- Frame between a plate reader's front wall and its door. It carries the door's hinge and keeps room light out.
- Datum: x from the case's middle, y forward from the front wall, z from the bench.
- Wall: 1.5 mm thick; opening x = -90 to 16.5, z = 135 to 172; 3.4 mm screw holes at x = -80 and 6, z = 121 and 182, for 2.9 x 9.5 tapping screws from behind.
- Plate carrier passing through: x = -88.6 to 15, z = 137 to 163.
- Bezel opening, at y = 15: x = -94 to 20.5, z = 119 to 183.5.
- Door liner, shut: x = -90.5 to 17, z = 134.5 to 172.5, inner face at y = 12.
- Hinge pin: 3 mm, at y = 22, z = 127, through door walls with inner faces at x = -91.1 and 17.6. A spring 17.1 long sits on it near the left end.
- Reed switch, 14 x 5 x 4, glued on behind at x = 17.5, z = 179.2.
- Loads: spring 42 N mm, carrier's push on the door about 6 N.
- 600 a year.

Light is the hard part: the door must close a mouth that a carrier runs through. So the mouth, 104.5 x 35 mm, sits in a rebate 2.5 mm wide and deep. The liner drops into it and overlaps the mouth by 1.5 mm all round, with 1 mm to spare at its edge. Light would have to turn two corners.

The frame is moulded in black ABS, which gives rebate, collar, bosses and hinge lugs in one piece. Its 4 mm plate reaches about 5 mm past the bezel's opening on every side. A collar about 3.5 mm thick runs back to the wall and covers the edge of its opening.

Three lugs, 5 mm wide, carry the pin. The left two stand 18.2 mm apart and keep the spring between them. Their 3.1 mm holes lie across the mould's opening direction, so they are drilled afterwards and the mould needs no slides.

The four screw bosses have blind pilot holes that end behind the plate, so no screw shows in front. The collar's root radius is 2 mm, which just leaves the reed switch a flat seat.

CAD program (FreeCAD, mm):

```python
"""Surround. x and z are as in the brief, but y runs back into the case, so forward is negative."""

import math

import FreeCAD as App
import Part
from FreeCAD import Vector

X = Vector(1, 0, 0)
Y = Vector(0, 1, 0)
TAPPING_PILOT = 2.3


def grid(xs, ys, zs):
    return [Vector(x, y, z) for x in xs for y in ys for z in zs]


def pair(middle, span):
    return middle - span / 2, middle + span / 2


SPLIT_X = 19.5
SPLIT_Z = 120
OPEN_LEFT = -93
OPEN_TOP = 182.5
MOUTH_X, MOUTH_Z, REBATE, FACE_Y, SEAL_Y, FLANGE_Y = (-89, 15.5), (136, 171), 2.5, -14.5, -12, -10.5
COLLAR_WALL, COLLAR_FILLET = 3.5, 2
SURROUND_SCREWS = grid((-80, 6), (0,), (121, 182))
HINGE, PIN_D, PIN_L, LUG_W, LUG_R = Vector(-36.75, -22, 127), 3, 114, 5, 3.3
LUGS_X = [HINGE.x + x for x in (-51.2, -28, 51.2)]  # beside the door's walls, with the spring between the first two
PIN_FREE = PIN_D + 0.1
SURROUND_Z = (SPLIT_Z - 6, OPEN_TOP + 6)


def rectangle(xs, zs, y, r=0):
    """A rectangular wire between two x and two z, in the plane at y."""
    (x0, x1), (z0, z1) = xs, zs
    if not r:
        corners = [(x0, z0), (x1, z0), (x1, z1), (x0, z1), (x0, z0)]
        return Part.makePolygon([Vector(x, y, z) for x, z in corners])

    def line(a, b):
        return Part.LineSegment(Vector(a[0], y, a[1]), Vector(b[0], y, b[1])).toShape()

    def arc(a, b, c):
        return Part.Arc(*[Vector(x, y, z) for x, z in (a, b, c)]).toShape()

    k = r * (1 - math.sqrt(0.5))
    return Part.Wire([
        line((x0 + r, z0), (x1 - r, z0)),
        arc((x1 - r, z0), (x1 - k, z0 + k), (x1, z0 + r)),
        line((x1, z0 + r), (x1, z1 - r)),
        arc((x1, z1 - r), (x1 - k, z1 - k), (x1 - r, z1)),
        line((x1 - r, z1), (x0 + r, z1)),
        arc((x0 + r, z1), (x0 + k, z1 - k), (x0, z1 - r)),
        line((x0, z1 - r), (x0, z0 + r)),
        arc((x0, z0 + r), (x0 + k, z0 + k), (x0 + r, z0)),
    ])


def drafted(xs, zs, y, length, angle, r=0):
    """A rectangular block from y along y, narrowing by the draft angle."""
    inset = abs(length) * math.tan(math.radians(angle))
    start = rectangle(xs, zs, y, r)
    end = rectangle(
        (xs[0] + inset, xs[1] - inset),
        (zs[0] + inset, zs[1] - inset),
        y + length,
        r - inset if r else 0,
    )
    return Part.makeLoft([start, end], True, True)


def surround_shell():
    flange = drafted((OPEN_LEFT - 6, SPLIT_X + 6), SURROUND_Z, FLANGE_Y, FACE_Y - FLANGE_Y, 1, 4)
    collar_x, collar_z = [(low - COLLAR_WALL, high + COLLAR_WALL) for low, high in (MOUTH_X, MOUTH_Z)]
    collar = drafted(collar_x, collar_z, 0, FLANGE_Y, -1, 5)
    surround = flange.fuse(collar).removeSplitter()

    # The foot of the collar, on the back of the flange
    foot = [
        e for e in surround.Edges
        if abs(e.CenterOfMass.y - FLANGE_Y) < 0.01
        and OPEN_LEFT < e.CenterOfMass.x < SPLIT_X
        and SPLIT_Z < e.CenterOfMass.z < OPEN_TOP
    ]
    surround = surround.makeFillet(COLLAR_FILLET, foot)

    screw_posts = [Part.makeCone(2.9, 3.1, -FLANGE_Y, p, -Y) for p in SURROUND_SCREWS]
    surround = surround.fuse(screw_posts).removeSplitter()

    surround = surround.cut(drafted(MOUTH_X, MOUTH_Z, SEAL_Y, -SEAL_Y, -1, 1.5))
    rebate_x = (MOUTH_X[0] - REBATE, MOUTH_X[1] + REBATE)
    rebate_z = (MOUTH_Z[0] - REBATE, MOUTH_Z[1] + REBATE)
    surround = surround.cut(drafted(rebate_x, rebate_z, SEAL_Y, -3, -2, 3))

    lugs = []
    tip_y = HINGE.y - LUG_R
    for x in LUGS_X:
        lug = drafted(pair(x, LUG_W), pair(HINGE.z, 2 * LUG_R + 0.2), FACE_Y, tip_y - FACE_Y, 1)
        tip = [
            e for e in lug.Edges
            if abs(e.CenterOfMass.y - tip_y) < 0.01 and abs(e.CenterOfMass.x - x) < 0.01
        ]
        lugs.append(lug.makeFillet(3, tip))
    surround = surround.fuse(lugs).removeSplitter()

    pilots = [
        Part.makeCone(TAPPING_PILOT / 2 + 0.05, TAPPING_PILOT / 2 - 0.07, -FLANGE_Y, p, -Y)
        for p in SURROUND_SCREWS
    ]
    return surround.cut(pilots)


pin_hole = Part.makeCylinder(PIN_FREE / 2, PIN_L, HINGE - X * (PIN_L / 2), X)
surround = surround_shell().cut(pin_hole)

result = surround.removeSplitter()
Part.show(result)
```
